This plate closes the top of a survey drone's round body and lets four battery packs out upward. Measured from the body's centre, nose toward −y, the packs fill x ±134 and y ±96.5 mm, with plugs standing 25 mm behind them that fingers must reach. Four arm brackets, at 45° to the axes, each offer two M4 screws 210 mm out and 10 mm either side of the arm's line, and each loads the plate with up to 530 N in its own plane. Four lid posts with M4 threads stand underneath at (±68.5, ±122). On top go an antenna with an M12 bush at (0, −142), and a light bar with 2.9 mm screws at (±70, −182), driven from below with heads 5.5 mm wide and 2.4 mm high, and a lamp lead at (−23, −179). Flat side panels stand 213 mm from the centre; a lip at the top of each lies 0.3 mm under the plate and reaches in to a radius of 194 mm. It flies in drizzle; 40 are needed a year.

The plate is a flat frame round a hatch, so it is drilled and routed from 3 mm phenolic laminate, with no tooling to pay for. Each bracket screw takes half of 530 N: 265 / (4 × 3) = 22 MPa of bearing pressure, which the laminate stands.

The disc has a radius of 208 mm, inside the panels. Four lugs reach out to 222 mm, so that the bracket screws at 210 mm have material beyond them.

The light bar's two holes lie at x ±55, not at the bar's present ±70. At ±70 they would lie 195 mm from the centre, so the screw heads under the plate would land on the front panel's lip and stand 2.1 mm too deep for the plate to lie flat. At ±55 the heads end at a radius of 193 mm and clear the lip by 1 mm. The bar's designer is asked to move its two screw holes, with their bosses, 15 mm inward to match.

The hatch is 276 mm wide, which leaves 4 mm beside the packs. It runs from y −101 to 152: 4.5 mm ahead of the packs and 55 mm behind them, where a hand gets at the plugs. The two rear lid posts stand within that opening, so a tongue 15 mm wide reaches in over each. The tongues end 18 mm behind the packs and pass between the plugs. Inside corners have a 7 mm radius.

The model, in OpenSCAD:

```openscad
// Top plate.

$fn = 96;

CLEAR_3 = 3.4;
CLEAR_4 = 4.5;
PLATE = 3;
PLATE_R = 208;
CORNERS = [45, 135, 225, 315];                          // rear right, rear left, front left, front right
HATCH = [[138, -101], [138, 110], [112, 140], [70, 152]];   // right half
HATCH_TONGUE = 15;
HATCH_R = 7;
BAR_Y = -182;
BAR_SCREW_X = 55;                                       // keeps the screw heads off the front panel's lip
LAMP_X = -23;
FACE_R = 222;
FACE_WIDE = 58;
CLEAT_SCREW_Y = 10;
CLEAT_SCREW_X = -12;
LID_POSTS = [for (x = [-68.5, 68.5], y = [-122, 122]) [x, y]];
ANTENNA_AT = [0, -142];
BUSH_D = 12;

// The points of a right half, followed by those of the left.
function mirrored(half) =
    concat(half, [for (i = [len(half) - 1 : -1 : 0]) [-half[i][0], half[i][1]]]);

// A disc with a lug over each corner bracket.
module body_outline() {
    difference() {
        union() {
            circle(PLATE_R, $fn = 360);
            for (a = CORNERS)
                rotate(a - 90)
                    polygon(mirrored([[75, 190], [53, 210], [FACE_WIDE / 2, FACE_R]]));
        }
        for (a = CORNERS, s = [-1, 1])
            rotate(a)
                translate([FACE_R + CLEAT_SCREW_X, s * CLEAT_SCREW_Y])
                    circle(d = CLEAR_4);
    }
}

// The packs go in here, with room for fingers beside their plugs.
module hatch() {
    offset(r = -HATCH_R) offset(delta = HATCH_R)        // inner corners
        offset(r = HATCH_R) offset(delta = -HATCH_R)    // outer corners
            difference() {
                polygon(mirrored(HATCH));
                for (p = LID_POSTS)
                    if (p[1] > 0)
                        translate([p[0] - HATCH_TONGUE / 2, p[1] - HATCH_TONGUE / 2])
                            square([HATCH_TONGUE, 60]);
            }
}

linear_extrude(PLATE)
    difference() {
        body_outline();
        hatch();
        translate(ANTENNA_AT)
            circle(BUSH_D / 2 + 0.1);
        for (p = LID_POSTS)
            translate(p)
                circle(d = CLEAR_4);
        for (x = [-BAR_SCREW_X, BAR_SCREW_X])
            translate([x, BAR_Y])
                circle(d = CLEAR_3);
        translate([LAMP_X, BAR_Y + 3])
            circle(4);
    }
```
